This tyre runs on the inside of a toy tank's rubber track and carries up to 26 N when someone leans on the tank. It goes on a plastic rim 24 mm across and 9.5 wide, with a bead round the rim's middle that is 0.5 high, 2 wide at its foot and 1 at its crest. The track's inner face lies 15 mm below the wheel's axis. Two rows of square guides, 2 mm high, stand up from the track with their facing sides 10 mm apart, centred on the tyre, and must keep the track in line when the tank skids round. It is fitted by hand. Four go in each kit, which makes 80,000 a year.

The tyre has to stretch over a bead by hand, so it is soft TPE, injection moulded. Its bore is 23.4, which leaves it stretched by 0.6 on the rim, and a matching groove locks it over the bead.

Width follows from the guides: 9.4 leaves 0.3 on each side. The tread runs out square to both faces, because a rounded shoulder would take away part of the 2 mm of height on which the guides bear.

The radius is 15, down to the track. Five rows of 36 blocks stand 0.4 above the body, parted by grooves 0.6 wide, and every other row is turned by half a block. Below the grooves 2.9 mm of solid tyre remains, and 2.4 over the bead.

Four mould splits form the tread and draw out first. With its outside free, the tyre can stretch off the core's bead.

The part in build123d (millimetres):

```python
"""Road tyre. The tread runs out square to both sides, which the track's guides bear on."""

from build123d import *

TYRE_STRETCH = 0.3
ROAD_R, ROAD_W = 15, 9.4
TREAD_DEPTH, TREAD_GROOVE_W, TREAD_ROWS, TREAD_BLOCKS = 0.4, 0.6, 5, 36
ROAD_RIM_R = 12
ROAD_BEAD_H, ROAD_BEAD_W = 0.5, 2


def level(z):
    return Plane.XY.offset(z)


seat, root, bead = ROAD_RIM_R - TYRE_STRETCH, ROAD_R - TREAD_DEPTH, ROAD_BEAD_W / 2
row_pitch = (ROAD_W + TREAD_GROOVE_W) / TREAD_ROWS
with BuildPart() as part:
    with BuildSketch(Plane.XZ):
        Polygon((seat, -ROAD_W / 2), (root, -ROAD_W / 2), (root, ROAD_W / 2), (seat, ROAD_W / 2), (seat, bead),
                (seat + ROAD_BEAD_H, bead / 2), (seat + ROAD_BEAD_H, -bead / 2), (seat, -bead), align=None)
    revolve(axis=Axis.Z)
    for row in range(TREAD_ROWS):
        with BuildSketch(level(row * row_pitch - ROAD_W / 2)):
            Circle(ROAD_R)
            Circle(root - TREAD_DEPTH, mode=Mode.SUBTRACT)
            with PolarLocations(ROAD_R, TREAD_BLOCKS, start_angle=(row % 2 + 0.5) * 180 / TREAD_BLOCKS):
                Rectangle(3 * TREAD_DEPTH, TREAD_GROOVE_W, mode=Mode.SUBTRACT)
        extrude(amount=row_pitch - TREAD_GROOVE_W)

result = part.part
```
